A soft bellows runs along the back of each digit of a therapy glove, and this part ties it to the cloth between two groups of folds. The bellows' neck is 14 mm across, with its axis 16 mm above the cloth; the folds on both sides are 21 mm across and leave 10 mm between them. From below, two springy prongs come through the cloth, 14 mm over both, 5 mm wide and 11.6 mm high. Each has an outward barb of 0.8 mm, 4 mm wide and 2.4 mm high, with its square shoulder 6.5 mm up. When the digit curls under pressure, the bellows lifts with about 20 N. It's assembled by hand, 520,000 a year.

At this volume a one-piece moulding that snaps on both ways saves most of the labour. Acetal suits it: it is stiff, slides easily and isn't hurt by sweat.

The clip is an arch 9 mm long, 18.5 mm wide and 25 mm high, with 0.5 mm free to the folds on each side. Its bore is 14.2 mm. A slot 12.6 mm wide runs from the bore down through the foot, so the clip is pressed over the neck from above. The soft neck gives by 1.4 mm and the clip stays rigid. The top is closed and 2.1 mm thick over the bore.

A socket cored from below takes the prongs. Grooves 15.8 mm across catch their barbs, which bear on about 5.3 mm² together: 20 N gives 3.8 MPa. The grooves run right through, so the mould core that forms the bore forms them too. The outside has 1° of draft toward both ends.

The part in FreeCAD (millimetres):

```python
"""Clip. The origin lies on the bellows axis, in the middle of the clip, so the cloth is at z = -16; x runs along the digit."""

import math
import FreeCAD as App
import Part
from FreeCAD import Vector

AXIS_H = 16  # bellows axis over the cloth
CLIP_W, CLIP_D, FOOT_W, FOOT_H = 9, 18.5, 16.6, 5
NECK_D = 14
THROAT = 0.9
STUD_L = 14
STUD_W = 5
STUD_IN = 11.6
STUD_PLAY = 0.2
STUD_BARB, STUD_BARB_Z, STUD_BARB_H = 0.8, 6.5, 2.4
DRAFT = 1


def round_headed(x, points):
    """A wire across x: straight through the (y, z) points, closed by an arc about the axis."""
    points = [Vector(x, y, z) for y, z in points]
    top = Vector(x, 0, math.hypot(points[0].y, points[0].z))
    edges = [Part.LineSegment(a, b).toShape() for a, b in zip(points, points[1:])]
    edges.append(Part.Arc(points[-1], top, points[0]).toShape())
    return Part.Wire(edges)


def arch():
    """A round-headed block on a tapered foot, before it is cored."""
    r = CLIP_D / 2
    slope = math.atan((r - FOOT_W / 2) / FOOT_H)
    sections = []
    for x in (-CLIP_W / 2, 0, CLIP_W / 2):
        inset = abs(x) * math.tan(math.radians(DRAFT))
        side = r - inset
        knee = FOOT_H - AXIS_H + inset * math.tan(slope / 2)
        foot = FOOT_W / 2 - inset * math.tan(math.pi / 4 - slope / 2)
        bottom = inset - AXIS_H
        sections.append(round_headed(x, [(-side, 0), (-side, knee), (-foot, bottom), (foot, bottom), (side, knee), (side, 0)]))
    return Part.makeLoft(sections, True, True)


def stud_socket(longer=0):
    """Cored from below for the two prongs, to 0.2 above their tips. The clip needs no chamber above that."""
    r, foot, top = NECK_D / 2 + 0.05, -AXIS_H - longer, STUD_IN + STUD_PLAY - AXIS_H
    lean = math.tan(math.radians(DRAFT / 2))

    def prism(half, across, along):
        """A trapezoid that leans in towards the top, drawn across and extruded along."""
        corners = [(-half + lean * foot, foot), (half - lean * foot, foot), (half - lean * top, top), (-half + lean * top, top)]
        points = [across * u + Vector(0, 0, z) - along * 0.5 for u, z in corners]
        return Part.Face(Part.makePolygon(points + points[:1])).extrude(along)

    long_way = prism(r, Vector(0, 1, 0), Vector(CLIP_W, 0, 0))
    return long_way.common(prism(STUD_W / 2 + 0.05, Vector(1, 0, 0), Vector(0, CLIP_D, 0)))


def keyhole(d):
    """The seat that snaps over a round of the bellows from above, and the grooves for the stud's barbs."""
    r, half, foot = d / 2 + 0.1, THROAT * d / 2, -AXIS_H - 1
    neck = -math.sqrt(r**2 - half**2)
    profile = round_headed(-CLIP_W / 2, [(-half, neck), (-half, foot), (half, foot), (half, neck)])
    seat = Part.Face(profile).extrude(Vector(CLIP_W, 0, 0))
    groove_w = STUD_L + 2 * STUD_BARB + STUD_PLAY
    groove = Part.makeBox(CLIP_W, groove_w, STUD_BARB_H + STUD_PLAY, Vector(-CLIP_W / 2, -groove_w / 2, STUD_BARB_Z - AXIS_H))
    return seat.fuse(groove).removeSplitter()


seat = keyhole(NECK_D)
edge = 0.5

clip, socket = arch(), stud_socket(longer=1)
clip = clip.makeFillet(edge, [e for e in clip.Edges if e.CenterOfMass.x < 0.01 - CLIP_W / 2])
clip = clip.makeFillet(0.5, [e for e in clip.Edges if e.CenterOfMass.x > CLIP_W / 2 - 0.01])
for hollow in (seat, socket):
    clip = clip.cut(hollow)

result = clip
Part.show(result)
```
